When the mower's bar is released, this lever presses a lining on the engine's flywheel; the bar's cable lifts it off again. It turns on a plate, about an 8 mm shoulder 2.6 mm high. From that pivot, in x and y, with heights above the plate:

- Flywheel: 75 mm radius, centre (-34, -88).
- Lining: bonded on, 22 mm long, 4 mm thick, its back at y = -9, x from -45 to -23, height 6 to 19.
- Spring: pulls towards -x along y = 21.8, height 10, from near x = 0, with 133 N, or about 167 N when lifted.
- Stop: 8 mm post at (-68, 21.8), met after 9 degrees of lift.
- Switch: plunger at x = 24, touched at y = -4 and pushed towards -y by the lift.
- Cable: hooks in at (-121, -28), height 10, pulls towards +y with about 35 N.

Near x = -97 the lever passes under a housing wall with a 4 mm gap. Outdoor use; 200,000 a year.

Flat sheet slips through the 4 mm gap, and three bent tabs reach the heights where the forces act. So the lever is one stamping of 2.28 mm DC01 steel, bent, tumbled and zinc plated.

The lining's tab is 24 mm wide and 20 mm high, a little larger than the lining. The spring's tab has a 3 mm hole and the cable's a 4 mm hole, both 10 mm up. The pivot hole is 8.25 mm, and the shoulder leaves 0.3 mm of end play.

The long arm is weakest beside the lining's tab, where about 9.7 mm of width remains. The cable's 35 N acts 73 mm away: 2,555 N mm on a section modulus of 36 mm³ gives about 70 MPa, which mild steel bears.

One edge of the arm meets the post at 9 degrees. A short tail on the other side of the pivot pushes the switch nearly 4 mm.

The part in FreeCAD (millimetres):

```python
"""Brake lever."""

import FreeCAD as App
import Part
from FreeCAD import Vector
from math import cos, radians, sin, sqrt

FLYWHEEL_R = 75
BRAKE = (34, 88)
BRAKE_T = 2.28
PAD_T = 4
BRAKE_ANCHOR = (-34, 109.8)
BRAKE_SWING = 9


def pad(corners, height):
    """An outline of (x, y[, fillet radius]) corners, extruded up from z = 0."""
    points = [Vector(c[0], c[1], 0) for c in corners]
    outline = Part.makePolygon(points + points[:1])
    body = Part.Face(outline).extrude(Vector(0, 0, height))
    for x, y, *r in corners:
        if r:
            middle = Vector(x, y, height / 2)
            edge = min(body.Edges, key=lambda e: e.CenterOfMass.distanceToPoint(middle))
            body = body.makeFillet(r[0], [edge])
    return body


BEND_R = 2.7  # inside radius of the lever's bends


def upright(x0, x1, y, height, t, way=1):
    """A tab bent up from sheet that lies on z = 0 and ends at y; way: the side of y that the bend is on."""
    outer = BEND_R + t
    s = sqrt(0.5)
    outer_start = Vector(x0, y, 0)
    outer_mid = Vector(x0, y + way * outer * s, outer * (1 - s))
    outer_end = Vector(x0, y + way * outer, outer)
    outer_top = Vector(x0, y + way * outer, height)
    inner_top = Vector(x0, y + way * BEND_R, height)
    inner_end = Vector(x0, y + way * BEND_R, outer)
    inner_mid = Vector(x0, y + way * BEND_R * s, outer - BEND_R * s)
    inner_start = Vector(x0, y, t)
    profile = Part.Wire([
        Part.Arc(outer_start, outer_mid, outer_end).toShape(),
        Part.makeLine(outer_end, outer_top),
        Part.makeLine(outer_top, inner_top),
        Part.makeLine(inner_top, inner_end),
        Part.Arc(inner_end, inner_mid, inner_start).toShape(),
        Part.makeLine(inner_start, outer_start),
    ])
    return Part.Face(profile).extrude(Vector(x1 - x0, 0, 0))


PAD_TAB = 20
HOOK_ROOT = 18
HOOK_TAB = 16
HOOK_EYE = 10
CABLE_ROOT = -24
PAD_BACK = FLYWHEEL_R + PAD_T - BRAKE[1]
LEVER_ROOT = PAD_BACK + BEND_R + BRAKE_T
# one edge presses the switch, the other meets the spring's post
LEVER_TAIL = -4
LEVER_STOP = (
    (BRAKE_ANCHOR[0] - BRAKE[0]) * sin(radians(BRAKE_SWING))
    + (BRAKE_ANCHOR[1] - BRAKE[1]) * cos(radians(BRAKE_SWING))
    - 4
)
PAD_SPAN, HOOK_SPAN, CABLE_SPAN = (-46, -22), (-4, 12), (-127, -115)
BRAKE_LEVER = [
    *[(x, CABLE_ROOT) for x in CABLE_SPAN],
    (CABLE_SPAN[1], CABLE_ROOT + 4, 2),
    (-50, -7, 2),
    (-50, -2, 1.2),
    (PAD_SPAN[0], -2, 1.2),
    *[(x, LEVER_ROOT) for x in PAD_SPAN],
    (PAD_SPAN[1], -2, 1.2),
    (-16, -2, 3),
    (0, -10, 8),
    (12, LEVER_TAIL, 3),
    (27.5, LEVER_TAIL, 1.2),
    (26, 2, 3),
    (HOOK_SPAN[1], 10, 3),
    *[(x, HOOK_ROOT) for x in HOOK_SPAN[::-1]],
    (HOOK_SPAN[0], 12, 3),
    (-56, LEVER_STOP),
    (-79, LEVER_STOP, 10),
    (CABLE_SPAN[0], -12, 5),
]

pivot = Part.makeCylinder(8.25 / 2, BRAKE_T)
hook_eye = Part.makeCylinder(3 / 2, 6, Vector(0, HOOK_ROOT, HOOK_EYE), Vector(0, 1, 0))
# for the Z-end of the mower's cable
cable_eye = Part.makeCylinder(
    4 / 2, 6, Vector(sum(CABLE_SPAN) / 2, CABLE_ROOT, HOOK_EYE), Vector(0, -1, 0)
)

result = (
    pad(BRAKE_LEVER, BRAKE_T)
    .fuse(upright(*PAD_SPAN, LEVER_ROOT, PAD_TAB, BRAKE_T, -1))
    .cut(pivot)
    .fuse(upright(*HOOK_SPAN, HOOK_ROOT, HOOK_TAB, BRAKE_T))
    .cut(hook_eye)
    .fuse(upright(*CABLE_SPAN, CABLE_ROOT, HOOK_TAB, BRAKE_T, -1))
    .cut(cable_eye)
    .removeSplitter()
)
Part.show(result)
```
